One shaft per servo motor, 10,000 a year, carrying rotor, belt pulley and encoder. Datum: mounting face, plus is rearward.

- Pulley: 19 h6 from -35 to a stop at -4.5; key 6 x 6 x 25 from -34.5, 3.5 deep; M5 thread, 12 deep.
- Lip seal on 20 mm, from -2 to 4.
- Bearings: bore 20 from 5.5 to 19.5, with a 1.2 mm circlip in front; bore 15 from 85 to 96.
- Rotor core: bore 24, from 29.5 to 79.5, pressed on. Balance rings 2.5 mm thick touch both its ends, bore 25 in front and 22 behind.
- Encoder hub: bore 8, from 102 to 107, M3 set screw at 105.

The front bearing and its circlip go on from the front, everything else behind them from the rear. Loads: 392 N sideways at -22, 147 N along the axis, 9.6 N·m peak, 3700 rpm.

Stress is low: 392 N × 27.5 mm at the circlip groove, 19 mm across, gives 16 MPa before the notch effect. The mating bores set the diameters. The shaft is turned from 42CrMo4 bar, which can be hardened under the seal lip; the seats are then ground.

- A 27 mm collar from 19.5 to 27 mm stops the front bearing on one side and the front balance ring on the other.
- Behind it the diameters only fall: 25.05, 24.04, 22.05, 19.5, 15.01 and 7.97 mm. Each part passes the later seats freely and grips only on its own.
- In front of the collar the same holds: from -4.5 to the circlip groove the shaft is ground to 19.95 mm, 0.05 mm under the front bearing's bore and within the h11 that the seal allows. At the bearing seat's 20.01 mm all the way from the pulley's stop, the bearing would be pressed over the seal lip's track and could score it.
- The core's seat is knurled, to carry torque without a second key. It is turned to 23.96 mm, which is under the core's bore, and knurled until its crests stand at about 24.15 mm. The program leaves the knurl out and draws a plain 24.04 mm, between the two, which is not a size to turn to. The balance rings have smooth seats, so they run true.
- The keyway is open at the tip and 5.98 mm wide, which holds the key tight.
- A flat 0.5 mm deep on the tail takes the set screw, so its burr cannot jam the hub.

CAD program (FreeCAD, mm):

```python
"""Shaft."""

import math
import FreeCAD as App
import Part
from FreeCAD import Vector

LEAD_IN, SEAT_FILLET = 0.5, 0.5
FRONT_BEARING, FRONT_BEARING_AT = (20, 47, 14, 28.6, 7.9), 5.5  # 6204-2Z/C3, the fixed bearing
REAR_BEARING, REAR_BEARING_AT = (15, 35, 11, 21.4, 6), 85  # 6202-2Z/C3, tight on the shaft; its outer ring slides in the rear shield
SHAFT_CLIP_GROOVE = 19
SHAFT_CLIP_SLOT = 1.3
FRONT_BEARING_END = FRONT_BEARING_AT + FRONT_BEARING[2]
REAR_BEARING_END = REAR_BEARING_AT + REAR_BEARING[2]
SHAFT_D, SHAFT_OUT, SHAFT_STEP_AT, STEP_FILLET = 19, 35, -4.5, 0.2  # the pulley stops on the square step, 1.5 clear of the motor's front shield, which ends at -3
END_THREAD, END_THREAD_L, END_DRILLED, END_SINK = 5, 12, 16, 6.2
KEY_B = 6
KEY_L = 25
KEYWAY_DEPTH = 3.5
KEY_FROM_TIP = 0.5
KEYWAY_W = KEY_B - 0.02  # P9: it is open at the tip, so the key sits tight
SEAT_OVERSIZE = 0.01  # k5 bearing seats
SEAL_TRACK_D = 19.95  # the front bearing passes the seal lip's track without touching it
COLLAR_D = 27
REAR_COLLAR_D = 19.5
KNURL_D = 24.04  # drawn plain, between the turned blank of 23.96 and the knurl's crests at about 24.15
FRONT_RING_BORE, REAR_RING_BORE, RING_TIGHT = 25, 22, 0.05  # each balance ring has a smooth seat of its own, and passes clear of the knurl
TAIL_D, TAIL_END, TAIL_FLAT, TAIL_FLAT_L, CENTRE_D = 8, 107, 0.5, 4, 2.5
STACK_AT, SHEET_T, SHEETS = 29.5, 0.5, 100  # stacks are built to height within 0.25, with a sheet more or less
STACK_L = SHEETS * SHEET_T
STACK_END = STACK_AT + STACK_L
BALANCE_T = 2.5
HUB_PLAY = 0.03


def tan(degrees):
    return math.tan(math.radians(degrees))


def section(corners):
    """Half a section to revolve about Z, through corners (radius, z), or (radius, z, fillet) where a square corner is rounded."""
    points = [Vector(c[0], 0, c[1]) for c in corners]
    edges, start = [], points[0]
    for i in range(1, len(corners)):
        point = points[i]
        if len(corners[i]) > 2:
            radius = corners[i][2]
            back = (points[i - 1] - point).normalize() * radius
            ahead = (points[i + 1] - point).normalize() * radius
            middle = point + (back + ahead) * (1 - math.sqrt(0.5))
            edges.append(Part.LineSegment(start, point + back).toShape())
            edges.append(Part.Arc(point + back, middle, point + ahead).toShape())
            start = point + ahead
        else:
            edges.append(Part.LineSegment(start, point).toShape())
            start = point
    edges.append(Part.LineSegment(start, points[0]).toShape())
    return Part.Face(Part.Wire(edges))


def shaft_corners():
    """The shaft's outline (radius, z) from the tip to the tail, without its circlip groove."""
    end, front, rear, tail = SHAFT_D / 2 - 0.005, (FRONT_BEARING[0] + SEAT_OVERSIZE) / 2, (REAR_BEARING[0] + SEAT_OVERSIZE) / 2, (TAIL_D - HUB_PLAY) / 2
    collar, knurl, first, last = COLLAR_D / 2, KNURL_D / 2, (FRONT_RING_BORE + RING_TIGHT) / 2, (REAR_RING_BORE + RING_TIGHT) / 2
    track, groove = SEAL_TRACK_D / 2, FRONT_BEARING_AT - SHAFT_CLIP_SLOT / 2  # the track ends in the circlip groove
    rings_from, rings_to = STACK_AT - BALANCE_T, STACK_END + BALANCE_T + LEAD_IN
    return [(end - 0.8, -SHAFT_OUT), (end, -SHAFT_OUT + 0.8), (end, SHAFT_STEP_AT, STEP_FILLET), (track - 0.1, SHAFT_STEP_AT), (track, SHAFT_STEP_AT + 0.4), (track, groove), (front, groove),
            (front, FRONT_BEARING_END, SEAT_FILLET), (collar - 0.3, FRONT_BEARING_END), (collar, FRONT_BEARING_END + 0.3), (collar, rings_from),
            (first, rings_from, SEAT_FILLET), (first, STACK_AT - 0.5), (knurl, STACK_AT), (knurl, STACK_END - 0.8), (knurl - 0.3, STACK_END - 0.1),
            (last, STACK_END - 0.1, SEAT_FILLET), (last, rings_to - LEAD_IN), (last - 0.3, rings_to), (REAR_COLLAR_D / 2, rings_to + 1), (REAR_COLLAR_D / 2, REAR_BEARING_AT), (rear, REAR_BEARING_AT, SEAT_FILLET),
            (rear, REAR_BEARING_END), (rear - LEAD_IN, REAR_BEARING_END + LEAD_IN), (tail, REAR_BEARING_END + LEAD_IN, SEAT_FILLET), (tail, TAIL_END - LEAD_IN), (tail - LEAD_IN, TAIL_END)]


KEYWAY_FLOOR = SHAFT_D / 2 - KEYWAY_DEPTH
KEY_AT = -SHAFT_OUT + KEY_FROM_TIP + KEY_L / 2

shaft = section([(0, -SHAFT_OUT), *shaft_corners(), (0, TAIL_END)]).revolve(Vector(0, 0, 0), Vector(0, 0, 1), 360)

clip_from = Vector(0, 0, FRONT_BEARING_AT - SHAFT_CLIP_SLOT)
clip_groove = Part.makeCylinder(COLLAR_D / 2, SHAFT_CLIP_SLOT, clip_from).cut(
    Part.makeCylinder(SHAFT_CLIP_GROOVE / 2, SHAFT_CLIP_SLOT, clip_from))
shaft = shaft.cut(clip_groove)

# open at the tip
half = KEYWAY_W / 2
key_end = KEY_AT + KEY_L / 2
key_open = KEY_AT - KEY_L / 2 - KEY_B
sides = Part.makePolygon([
    Vector(-half, KEYWAY_FLOOR, key_end - half),
    Vector(-half, KEYWAY_FLOOR, key_open),
    Vector(half, KEYWAY_FLOOR, key_open),
    Vector(half, KEYWAY_FLOOR, key_end - half),
])
round_end = Part.Arc(
    Vector(half, KEYWAY_FLOOR, key_end - half),
    Vector(0, KEYWAY_FLOOR, key_end),
    Vector(-half, KEYWAY_FLOOR, key_end - half),
).toShape()
keyway = Part.Face(Part.Wire(sides.Edges + [round_end])).extrude(Vector(0, KEY_B, 0))
shaft = shaft.cut(keyway)

# flat for the hub's set screw
shaft = shaft.cut(Part.makeBox(TAIL_D, TAIL_D, TAIL_FLAT_L, Vector(-TAIL_D / 2, TAIL_D / 2 - TAIL_FLAT, TAIL_END - TAIL_FLAT_L)))

tip = Vector(0, 0, -SHAFT_OUT)
shaft = shaft.cut(Part.makeCylinder(END_THREAD / 2, END_THREAD_L, tip))
shaft = shaft.cut(Part.makeCone(END_SINK / 2, 0, END_SINK / 2 / tan(30), tip))
shaft = shaft.cut(Part.makeCylinder(4.2 / 2, END_DRILLED, tip))

centre_depth = CENTRE_D / 2 / tan(30)
shaft = shaft.cut(Part.makeCone(0, CENTRE_D / 2, centre_depth, Vector(0, 0, TAIL_END - centre_depth)))

result = shaft.removeSplitter()
Part.show(result)
```
